Two side-release buckles close our back-support suit, one at the chest and one at the waist. Each socket has to be held on the wearer's left pad by the same small part, so we need 6,000 a year.

Use the joint between socket and plug as datum, and measure back towards the wearer's left. The socket's strap bar is at 29 mm. It is 3.2 mm wide, behind a slot of 3.5 × 26 mm, and its centre is 6.8 mm above the pad's face. From about 35 mm back the pad is free for sewing, up to 90 mm. The surface there is nearly flat.

The chest buckle sees the larger load: up to 300 N in a hard pull, in line with the strap. The socket should lie close to the pad but still hinge a little when it is clicked shut with one hand. Expect rain, sweat and washing.

One part serves both places, so the chest's 300 N sets it. A folded loop of polyester webbing, 25 × 1.2 mm, passes the 26 mm slot and gives the socket its hinge.

Both plies come together 9 mm behind the bar, at 38 mm from the joint. That leaves the loop room to rise to a bar that stands 6.8 mm off the pad. From there they lie one on the other for 38 mm and end together at 76 mm, inside the free area. The same rows of stitches can then go through both plies and the pad; with three rows, each takes 100 N.

It is a plain strip, hot cut from the coil. The knife seals both ends, so they need no hem under the seam.

CAD program (FreeCAD, mm):

```python
"""Front anchor. The loop that holds the socket of the chest or waist buckle."""

import math
import FreeCAD as App
import Part
from FreeCAD import Vector

BINDING = 1.5
WEB, WEB_W = 1.2, 25  # webbing
PLY = WEB + 0.1  # from one layer of webbing to the next
TACK = 38  # sewn length of a loaded end
LOOP_NECK = 9  # from a bar to where the two plies of its loop meet
EASY_BEND, TIGHT_BEND = 6, 2  # radii of a strap's middle layer
BAR_Z = 3.3
SNAP_H = 8
SNAP_SOCKET = 31  # length of the socket
SNAP_BAR = 3.2  # width of a strap bar
SOCKET_BAR = SNAP_BAR * 0.6 - SNAP_SOCKET

FRONT_BUCKLE_AT = Vector(0, 0, BINDING + PLY)


def webbing(start, bends, end, width=WEB_W, thickness=WEB):
    """A straight length of webbing, from start to end by way of its bends.

    A bend is its centre, the radius of the middle layer (negative if clockwise)
    and the headings before and after it, in radians from x towards z."""

    def point(centre, radius, heading):
        return centre + Vector(math.sin(heading), 0, -math.cos(heading)) * radius

    edges, starts, ends = [], [], []
    for offset in (-thickness / 2, thickness / 2):
        last = point(start, -offset, bends[0][2])
        starts.append(last)
        for centre, radius, before, after in bends:
            a, b, c = [point(centre, radius - offset, h) for h in (before, (before + after) / 2, after)]
            edges += [Part.LineSegment(last, a).toShape(), Part.Arc(a, b, c).toShape()]
            last = c
        ends.append(point(end, -offset, bends[-1][3]))
        edges.append(Part.LineSegment(last, ends[-1]).toShape())
    edges += [Part.LineSegment(*starts).toShape(), Part.LineSegment(*ends).toShape()]

    profile = Part.Face(Part.Wire(Part.sortEdges(edges)[0]))
    profile.translate(Vector(0, -width / 2, 0))
    return profile.extrude(Vector(0, width, 0))


neck = SOCKET_BAR - LOOP_NECK
bar = FRONT_BUCKLE_AT + Vector(SOCKET_BAR, 0, SNAP_H / 2)
lower = Vector(neck, 0, WEB / 2)  # where the middle of each ply turns off towards the bar
upper = Vector(neck - 1, 0, PLY + WEB / 2)

# headings of the taut stretches to and from the bar
step = bar - lower
up = math.atan2(step.z, step.x) - math.asin(BAR_Z / step.Length)
step = upper - bar
back = math.atan2(step.z, step.x) + 2 * math.pi + math.asin(BAR_Z / step.Length)

anchor = webbing(
    Vector(neck - TACK, 0, lower.z),
    [
        (lower + Vector(-EASY_BEND * math.tan(up / 2), 0, EASY_BEND), EASY_BEND, 0, up),
        (bar, BAR_Z, up, back),
        (upper + Vector(-TIGHT_BEND * math.tan((back - math.pi) / 2), 0, TIGHT_BEND), -TIGHT_BEND, back, math.pi),
    ],
    Vector(neck - TACK, 0, upper.z),
)

result = anchor
Part.show(result)
```
